A wafer paddle with a 12.7 mm round stem must be gripped on top of a lifting rod, at any heading, and come off with a hex key. Taking the rod's 11.96 mm shoulder as zero, the rod offers a 7.98 mm pilot that stands up 5.5 mm, with an M5 thread in its end for a vented M5 × 12 screw (head 8.5 mm). A guide collar, 12 mm long with a 12 mm bore, clamps round this part directly above zero, and the mouth for the stem is at 31 mm. Paddle and wafer weigh 1 kg, centred 150 mm off the axis; a jam can push down with 670 N on the axis. The part passes a 35 mm opening and works dry in high vacuum. Yearly need: 150.

Two round joints back to back make this a turned piece, in polished 6061.

The upper head is 25 mm across and 19 mm long. Its 12.7 mm socket takes 16 mm of stem. A 1 mm saw slit opens the socket on one side, and two M3 screws, 9.5 mm off the axis, pinch it shut, so the paddle can be set at any heading. A 9.5 mm relief below the socket frees its floor so that the slit head can close.

The same relief takes the head of the M5 screw, which bears on a 3 mm web and pulls the clamp onto the rod's shoulder. The lower socket is 8 mm across and 6 mm deep, so the 5.5 mm pilot does not bottom and the rod's shoulder carries the jam load.

The shank is 11.96 mm for the collar. The saw's round run-out ends in the shank, under the collar.

The part in FreeCAD (millimetres):

```python
"""Paddle clamp, built upside down: the mouth for the stem is at z = 0, and the end that sits on the rod's shoulder is at z = 31."""

import math
import FreeCAD as App
import Part
from FreeCAD import Vector

CLEARANCE = {2: 2.4, 2.5: 2.9, 3: 3.4, 4: 4.5, 5: 5.5, 6: 6.6}
COUNTERBORE = {2.5: (5.3, 2.7), 3: (6, 3.2)}  # across, deep
PLAY = 0.04  # off the shaft, in running fits and pilots
EDGE = 0.3
LEAD_IN = 0.5
SLIT = 1
SHANK_D = 12  # of the clamp under the collar, and of the rod's journal
COLLAR_L = 12
CLAMP_D, CLAMP_L = 25, 19
STEM_D, STEM_DEPTH = 12.7, 16  # takes the paddle's 1/2 inch stem
PINCH = 3
PINCH_AT = 9.5
PINCH_SEAT = 3
PINCH_PLACES = (6.3, 15.3)
STEM_RELIEF_D, STEM_RELIEF_DEPTH = 9.5, 22  # opens the socket's floor, so that the slit head can close
SLIT_FLOOR, SLIT_L, SAW_D = 4.5, 17, 32  # the saw runs out under the collar
CLAMP_SOCKET = 6  # takes the rod's pilot
CLAMP_SCREW = 5
ROD_D = 8


def contour(corners, bore=False):
    """A turned outline from its corners (diameter, z, and a chamfer if it has one), with the chamfers drawn out."""
    face = 1000 if bore else 0
    run = [(face, corners[0][1]), *corners, (face, corners[-1][1])]
    points = []
    for before, (d, z, *size), after in zip(run, run[1:], run[2:]):
        for other in (before, after) if size else ():
            share = size[0] / math.hypot((other[0] - d) / 2, other[1] - z)
            points.append((d + share * (other[0] - d), z + share * (other[1] - z)))
        if not size:
            points.append((d, z))
    return points


def turned(outside):
    """The solid that an outline makes when it is closed along the axis and revolved."""
    outline = outside + [(0, outside[-1][1]), (0, outside[0][1])]
    points = [Vector(d / 2, 0, z) for d, z in outline]
    section = Part.Face(Part.makePolygon(points + points[:1]))
    return section.revolve(Vector(0, 0, 0), Vector(0, 0, 1), 360)


def drilled(piece, d, depth, point, way):
    """The piece with a hole from point along way; depth is that of the full diameter."""
    return piece.cut(Part.makeCylinder(d / 2, depth, point, way))


CLAMP_OUTSIDE = contour([(CLAMP_D, 0, LEAD_IN), (CLAMP_D, CLAMP_L, EDGE), (SHANK_D - PLAY, CLAMP_L), (SHANK_D - PLAY, CLAMP_L + COLLAR_L, EDGE)])
PILOT_SOCKET = contour([(ROD_D, CLAMP_L + COLLAR_L - CLAMP_SOCKET), (ROD_D, CLAMP_L + COLLAR_L, EDGE)], bore=True)
STEM_SOCKET = contour([(STEM_D, 0, LEAD_IN), (STEM_D, STEM_DEPTH)], bore=True)

UP = Vector(0, 0, 1)
ACROSS = Vector(1, 0, 0)

clamp = turned(CLAMP_OUTSIDE)
clamp = clamp.cut(turned(STEM_SOCKET))
clamp = clamp.cut(turned(PILOT_SOCKET))
clamp = drilled(clamp, CLEARANCE[CLAMP_SCREW], CLAMP_L + COLLAR_L, Vector(0, 0, 0), UP)
clamp = drilled(clamp, STEM_RELIEF_D, STEM_RELIEF_DEPTH, Vector(0, 0, 0), UP)

near, far = SLIT_FLOOR, SLIT_FLOOR + SAW_D
a = Vector(-SLIT / 2, near, -SLIT_L)
b = Vector(-SLIT / 2, near, SLIT_L)
top = Vector(-SLIT / 2, (near + far) / 2, SLIT_L + SAW_D / 2)
c = Vector(-SLIT / 2, far, SLIT_L)
d = Vector(-SLIT / 2, far, -SLIT_L)
slit = Part.Wire([
    Part.LineSegment(a, b).toShape(),
    Part.Arc(b, top, c).toShape(),
    Part.LineSegment(c, d).toShape(),
    Part.LineSegment(d, a).toShape(),
])
clamp = clamp.cut(Part.Face(slit).extrude(Vector(SLIT, 0, 0)))

for z in PINCH_PLACES:
    start = Vector(-CLAMP_D / 2, PINCH_AT, z)
    clamp = drilled(clamp, COUNTERBORE[PINCH][0], CLAMP_D / 2 - PINCH_SEAT, start, ACROSS)
    clamp = drilled(clamp, CLEARANCE[PINCH], CLAMP_D / 2, start, ACROSS)
    clamp = drilled(clamp, PINCH, CLAMP_D, start, ACROSS)

result = clamp.removeSplitter()
Part.show(result)
```
